Design the inner ring of a trailer wheel bearing, 500,000 a year. Measure from the apex, a point on the axis 104.06 mm from the ring's back face. Nineteen rollers run on an 11.6° half-angle cone from that apex, with a 0.01 mm running gap. Their ends lie 91.8 and 102.6 mm out along their own axes, which stand 1.85° off the raceway; corners are R 0.4 and the large ends are spheres of R 70. Load drives each roller toward its large end with up to 70 N, 210 N over bumps, and the ring must stop it there. It must also keep the rollers from sliding off the small end, though at assembly they can tip outward there by only 0.65 mm. The ring slides on a 31.750 mm spindle (bore +0.013/0) against a shoulder with a 3.5 mm fillet. A cage surrounds it, 39.5 mm in bore at 87 to 88 mm from the apex and 52 mm inside at the large end. Bearing load is 4 kN radial and 1.5 kN thrust, tripled over bumps.

Two ribs shut the rollers in. The large one, 46.5 mm in diameter, has its guide face square to the raceway. The rollers' spherical ends touch it (102.6 − 70) × sin 1.85° = 1.05 mm up. The corner below needs an undercut for the grinding wheel; at 0.8 mm wide it ends about 0.3 mm short of the contact. Behind it 3.3 mm of rib remains.

The small rib is 38.3 mm in diameter. It stands 0.6 mm above the raceway's end, low enough for the tipped rollers to pass, and clears the cage by 0.6 mm.

Rolling contact asks for 100Cr6 at 61 HRC. The blank is a forged ring, turned, hardened in oil, then ground on faces, bore, raceway and large rib, and honed. The relief at the small rib has a round root, R 0.4, against quench cracks; the undercut's root is R 0.3. The bore meets the back face in an R 4 blend that clears the spindle's fillet and leaves 2.8 mm of flat face. Overall width is 16.764 mm (0.660 in).

CAD program (FreeCAD, mm):

```python
"""Cone, the bearing's inner ring, built about z with its large end up.

z = 0 is the back face of the cup, the outer ring; the apex lies at z = -88, and a slant is a distance from it.
"""

import FreeCAD as App
import Part
from FreeCAD import Vector
from math import cos, radians, sin, tan

BORE = 31.75
WIDTH = 15.875  # assembled, back face to back face
CONE_WIDTH = 16.764
END_PLAY = 0.08  # as set by the spindle's nut
WIDTH_BAND = 0.2
CONE_BACK = WIDTH + WIDTH_BAND / 2 + END_PLAY
CONE_FRONT = CONE_BACK - CONE_WIDTH
EDGE = 0.4
APEX = -88
CUP_ANGLE = 15.3
CONE_ANGLE = 11.6
ROLLER_TAPER = (CUP_ANGLE - CONE_ANGLE) / 2
ROLLER_LENGTH = 10.8
LARGE_SLANT = 102.6
SMALL_SLANT = LARGE_SLANT - ROLLER_LENGTH
ROLLER_CORNER = 0.4
END_SPHERE = 70  # of the large end, which then bears on the rib 1.05 above the raceway, clear of the undercut
FILM = END_PLAY * sin(radians(CUP_ANGLE)) / 2  # what the end play leaves between a roller and each raceway
BORE_BLEND = 4  # clears a spindle fillet of 3.5
BORE_LEAD = 1
LARGE_RIB_D = 46.5
RIB_CORNER = 0.6
RIB_LEAD = 0.8  # at the top of the guide face
SMALL_RIB_D = 38.3
RELIEF_R, RELIEF_DEPTH, RELIEF_FLANK = 0.4, 0.35, 0.5  # V-shaped grinding relief with a round root, at the small rib
RUN_OUT = 0.45  # from the raceway's end to the large rib, all under the roller's corner
UNDERCUT_R, UNDERCUT_WIDTH = 0.3, 0.8  # in the corner of raceway and large rib


def on_cone(angle, slant, out=0):
    """(r, z) at a slant on the cone of that half-angle, or standing out from it."""
    a = radians(angle)
    return slant * sin(a) + out * cos(a), APEX + slant * cos(a) - out * sin(a)


def on_rib(r):
    """(r, z) on the large rib's guide face, which stands square to the raceway."""
    foot_r, foot_z = on_cone(CONE_ANGLE, (LARGE_SLANT - END_SPHERE) * cos(radians(ROLLER_TAPER)) + END_SPHERE + FILM)
    return r, foot_z - (r - foot_r) * tan(radians(CONE_ANGLE))


def rounded_wire(corners):
    """Closed wire in the xz plane through ((r, z), radius) corners; radius 0 leaves a corner sharp."""
    points = [Vector(r, 0, z) for (r, z), _ in corners]
    bends = []
    for i, (_, radius) in enumerate(corners):
        point = points[i]
        if not radius:
            bends.append((point, None, point))
            continue
        before = (points[i - 1] - point).normalize()
        after = (points[(i + 1) % len(points)] - point).normalize()
        half = before.getAngle(after) / 2
        setback = radius / tan(half)
        middle = point + (before + after).normalize() * (radius / sin(half) - radius)
        bends.append((point + before * setback, middle, point + after * setback))

    edges = []
    for i, (start, middle, end) in enumerate(bends):
        edges.append(Part.LineSegment(bends[i - 1][2], start).toShape())
        if middle is not None:
            edges.append(Part.Arc(start, middle, end).toShape())
    return Part.Wire(edges)


RACE_FROM = on_cone(CONE_ANGLE, SMALL_SLANT + ROLLER_CORNER)
RACE_TO = on_cone(CONE_ANGLE, LARGE_SLANT - RUN_OUT)
SMALL_ROOT = on_cone(CONE_ANGLE, SMALL_SLANT + ROLLER_CORNER - RELIEF_FLANK, -RELIEF_DEPTH)
SMALL_TIP = (SMALL_RIB_D / 2, sum(SMALL_ROOT) - SMALL_RIB_D / 2)
RIB_FOOT = on_rib(RACE_TO[0] + UNDERCUT_WIDTH)
LARGE_ROOT = (RACE_TO[0], RIB_FOOT[1] + UNDERCUT_WIDTH)
LARGE_TIP = on_rib(LARGE_RIB_D / 2)

bore_front, bore_back = (BORE / 2, CONE_FRONT), (BORE / 2, CONE_BACK)
front, back = (SMALL_RIB_D / 2, CONE_FRONT), (LARGE_RIB_D / 2, CONE_BACK)
section = Part.Face(
    rounded_wire(
        [
            (bore_front, BORE_LEAD),
            (front, EDGE),
            (SMALL_TIP, 0),
            (SMALL_ROOT, RELIEF_R),
            (RACE_FROM, 0),
            (RACE_TO, 0),
            (LARGE_ROOT, UNDERCUT_R),
            (RIB_FOOT, 0),
            (LARGE_TIP, RIB_LEAD),
            (back, RIB_CORNER),
            (bore_back, BORE_BLEND),
        ]
    )
)

result = section.revolve(Vector(0, 0, 0), Vector(0, 0, 1), 360)
Part.show(result)
```
